A drone's camera hangs from a plate that rests on soft dampers; this piece links the plate to the camera's yaw housing. Heights are from the housing's top face. The housing is 48 mm across, with four M2.5 threads on a 43.5 mm circle. The plate's underside is at 16.5 mm and has matching 2.9 mm holes. Between them, from 0.5 to 2.5 mm, lies a fixed shelf with a 58 mm opening that the link must pass without touching as the dampers move. The shelf lies on a 3 mm frame plate, whose underside is at -2.5 mm and whose straight edge runs 32 mm from the axis. A slip ring, 12.5 mm across and 11 mm long, sits on the axis from 1.5 mm up, and a 7 x 4 mm plug passes 13 mm off the axis. The load is 1.6 kg at up to 3 g, outdoors. Build 200 a year.

Nearly every feature is round and on one axis, so I turn it from 6061-T6 and drill the off-centre holes in a jig. The 47 N load is small for four screws; fit and clearance shape the part.

A 48.1 mm bore, 12.5 mm deep, drops over the housing and centres it. Above it a 52 mm boss rises to the plate, with 3 mm of air all round in the shelf's opening. Four 2.9 mm holes run through it, so long screws clamp plate, collar and housing together and the collar needs no threads.

Below the shelf the collar widens to 70 mm. That covers the opening from below and stops an upward knock after 2 mm, at the edge of the frame plate that carries the shelf. A 12.6 mm bore holds the slip ring. The 9.5 mm port beside it passes the plug, whose diagonal is 8.1 mm, and leaves a 2 mm wall between them.

The model, in build123d:

```python
"""Gimbal collar. The housing's top face lies at z = 114.5."""

import math
from build123d import *

plate_t = 3
floor_z = 626
bed_z = floor_z + plate_t
lead_in = 0.5
bond_gap = 0.1
bracket_t = 2
gimbal_z = 514
axis_d = 48
axis_l = 30
axis_front = 84.5
back_circle = 43.5
crook_back = axis_front + axis_l
collar_d, collar_from, collar_to, collar_bevel, collar_boss, slip_d = 70, 102, 110, 4, 52, 12.5
damper_h = 14
collar_top = bed_z + bracket_t + damper_h - gimbal_z
yaw_port = (0, 13)
yaw_port_d = 9.5
CLEAR = {2: 2.4, 2.5: 2.9, 3: 3.4, 4: 4.5, 5: 5.5}
UP = (Align.CENTER, Align.CENTER, Align.MIN)


def polar(r, angle):
    return r * math.cos(math.radians(angle)), r * math.sin(math.radians(angle))


def circle_of(d, count=4, first=45):
    return [polar(d / 2, first + 360 * k / count) for k in range(count)]


def holes(points, way, d, depth, mode=Mode.SUBTRACT):
    """Flat-ended holes that start at the points and run along way."""
    with Locations(*[Plane(origin=p, z_dir=way) for p in points]):
        Cylinder(d / 2, depth, align=UP, mode=mode)


def at_z(points, z):
    return [(x, y, z) for x, y in points]


def outline(points, plane=Plane.XY, rounds=()):
    """A polygon on the plane; rounds lists (corner, radius)."""
    with BuildSketch(plane) as sketch:
        with BuildLine():
            Polyline(*points, close=True)
        make_face()
        for corner, r in rounds:
            fillet(sketch.vertices().sort_by_distance((*corner, 0))[0], r)
    return sketch.sketch


def spun(points):
    """Revolves a half section of (radius, z) about z."""
    revolve(outline(points, Plane.XZ), Axis.Z)


seat, bore = (axis_d + bond_gap) / 2, (slip_d + bond_gap) / 2
with BuildPart() as collar:
    spun([(seat + lead_in, collar_from), (collar_d / 2 - collar_bevel, collar_from), (collar_d / 2, collar_from + collar_bevel), (collar_d / 2, collar_to),
          (collar_boss / 2, collar_to), (collar_boss / 2, collar_top), (bore, collar_top), (bore, crook_back), (seat, crook_back), (seat, collar_from + lead_in)])
    holes(at_z(circle_of(back_circle), crook_back), (0, 0, 1), CLEAR[2.5], collar_top - crook_back)
    holes([(*yaw_port, crook_back)], (0, 0, 1), yaw_port_d, collar_top - crook_back)

result = collar.part
```
